Along one side of a 5,536 mm conveyor bed, this part carries the ends of 58 roller axles, each held by an M8 screw and loaded with up to 200 N. Measure from mid-length and from the underside, which rests on a 40 mm frame tube. The axles lie 75 mm up, from ±44.35 mm outward at 88.7 mm, with gaps of 126.8 mm after the 6th, 14th and 20th each way. At 65 mm up come a guide shaft's M8 screw at −1,299 and two 15 mm screw shafts that pass through at −551 and −1,869. A drive chain joins these two on the outside, within 100 mm of height. Chain guards, covers, shaft bearings and an emergency stop need M4 and M5 fixings. The stop's lead passes through the web in a grommet, which needs a 14 mm hole at 133 mm, 21 mm up. Eight M8 bolts hold it from beneath, at ±350, ±1,100, ±1,850 and ±2,600 mm, 26 mm outward of the axles' end faces. Their holes in the tube are 11 mm wide, so that the rail can be drawn up to the axles before the bolts are tightened. Forty a year.

A 100 × 48 × 5 mm channel in S235 gives every face this job needs. It is folded from 5 mm sheet, as rolled channels of this height have flanges of 7.5 mm or more. The web stands against the axle ends. The lower flange lies on the frame tube and takes the eight bolts, and the upper one carries the guards. The flanges point outward, so the drive chain runs between them.

The tube supports the rail along its whole length, so bending is no issue. At each axle 200 N bear on 5 mm of web.

The channel is sawn to 5,536 mm and drilled in a jig, because the roller pitch depends on these holes. Axles and guide shaft get 9 mm holes. The 15 mm shafts pass through 20 mm holes with 2.5 mm to spare all round, so the rail can be shifted on its bolts. Guards, covers, shaft bearings and the emergency stop screw into threads tapped in the 5 mm wall.

The part in CadQuery (millimetres):

```python
"""Far rail."""

import cadquery as cq

CLEAR = {3: 3.4, 4: 4.5, 5: 5.5, 6: 6.6, 8: 9, 10: 11, 12: 13.5, 16: 18}
SMALL_GROMMET = 14
CHANNEL_H, CHANNEL_W, CHANNEL_T = 100, 48, 5


def channel(length):
    """Along x, standing on z = 0; the web's back lies in y = 0 and the flanges look to +y."""
    return (
        cq.Workplane("YZ")
        .polyline([
            (0, 0),
            (CHANNEL_W, 0),
            (CHANNEL_W, CHANNEL_T),
            (CHANNEL_T, CHANNEL_T),
            (CHANNEL_T, CHANNEL_H - CHANNEL_T),
            (CHANNEL_W, CHANNEL_H - CHANNEL_T),
            (CHANNEL_W, CHANNEL_H),
            (0, CHANNEL_H),
        ])
        .close()
        .extrude(length / 2, both=True)
    )


BED_L, BED_W, PANEL_T = 5540, 1320, 2
TUBE = 40
FRAME_TOP = 485
FRAME_L, FRAME_Y = BED_L - 2 * PANEL_T, BED_W / 2 - PANEL_T - TUBE / 2
RAIL_Y = BED_W / 2 - CHANNEL_W
ROLLER_Z = 560
ROLLER_PITCH, WIDE_GAP = 88.7, 126.8  # 7 and 10 pitches of 08B chain, less 0.2 for slack
ROLLER_RUNS = (6, 8, 6, 9)  # rollers between the wide gaps, from the middle out
RUN_ENDS = [sum(ROLLER_RUNS[:i + 1]) for i in range(len(ROLLER_RUNS))]
HALF_X = [ROLLER_PITCH * (k + 0.5) + (WIDE_GAP - ROLLER_PITCH) * sum(k >= n for n in RUN_ENDS) for k in range(RUN_ENDS[-1])]
ROLLER_X = [-x for x in HALF_X[::-1]] + HALF_X
SCREW_X, GUIDE_X, ENTRY_X = [HALF_X[n - 1] + WIDE_GAP / 2 for n in RUN_ENDS[:-1]]
SCREW_XS = (-SCREW_X, -ENTRY_X)  # the conveyor's lead screws that pass through this rail
CROSS_Z = 550
RAIL_BOLT_XS = [side * x for side in (-1, 1) for x in (350, 1100, 1850, 2600)]
GUARD_XS = (-600, 0, 600)
GUARDS = [k * FRAME_L / 8 for k in (-3, -1, 1, 3)]
FINGER_SCREW_XS, FINGER_SCREW_Z = (11, 748, 1407, 2066, 2690), 510
ENTRY_MIDDLE, ENTRY_SPAN = -(ENTRY_X + SCREW_X) / 2, ENTRY_X - SCREW_X
ENTRY_COVER_HOLES = [
    *((ENTRY_MIDDLE + i * (ENTRY_SPAN + 88) / 2, 534 + j * 32) for i in (-1, 1) for j in (-1, 1)),
    (ENTRY_MIDDLE, 502),
]
FLANGE_BEARING_HOLES = [(x + i * 53 / 2, CROSS_Z) for x in SCREW_XS for i in (-1, 1)]
BUTTON_X = 133
BUTTON_Z = 524
BUTTON_HOLES = [(BUTTON_X + i * 80 / 2, BUTTON_Z) for i in (-1, 1)]
BUTTON_LEAD = (BUTTON_X, BUTTON_Z - 18)
FINGER_PILLARS = [(end * x, FINGER_SCREW_Z) for end in (-1, 1) for x in FINGER_SCREW_XS]

# the web's face between the flanges, with heights measured from the floor
web = cq.Workplane("XZ", origin=(0, CHANNEL_T, -FRAME_TOP))
bottom = cq.Workplane("XY")
top = cq.Workplane("XY", origin=(0, 0, CHANNEL_H))

result = (
    channel(FRAME_L)
    # rollers and guide
    .copyWorkplane(web)
    .pushPoints([*((x, ROLLER_Z) for x in ROLLER_X), (-GUIDE_X, CROSS_Z)])
    .circle(CLEAR[8] / 2)
    .cutBlind(CHANNEL_T)
    # lead screws
    .copyWorkplane(web)
    .pushPoints([(x, CROSS_Z) for x in SCREW_XS])
    .circle(20 / 2)
    .cutBlind(CHANNEL_T)
    # button, M4, and its lead
    .copyWorkplane(web)
    .pushPoints(BUTTON_HOLES)
    .circle(4 / 2)
    .cutBlind(CHANNEL_T)
    .copyWorkplane(web)
    .pushPoints([BUTTON_LEAD])
    .circle(SMALL_GROMMET / 2)
    .cutBlind(CHANNEL_T)
    # pillars and flange bearings, M5
    .copyWorkplane(web)
    .pushPoints([*FINGER_PILLARS, *ENTRY_COVER_HOLES, *FLANGE_BEARING_HOLES])
    .circle(5 / 2)
    .cutBlind(CHANNEL_T)
    # bolts to the frame
    .copyWorkplane(bottom)
    .pushPoints([(x, FRAME_Y - RAIL_Y) for x in RAIL_BOLT_XS])
    .circle(CLEAR[8] / 2)
    .cutBlind(CHANNEL_T)
    # guards, M5
    .copyWorkplane(top)
    .pushPoints([(guard + x, 30) for guard in GUARDS for x in GUARD_XS])
    .circle(5 / 2)
    .cutBlind(-CHANNEL_T)
)
```
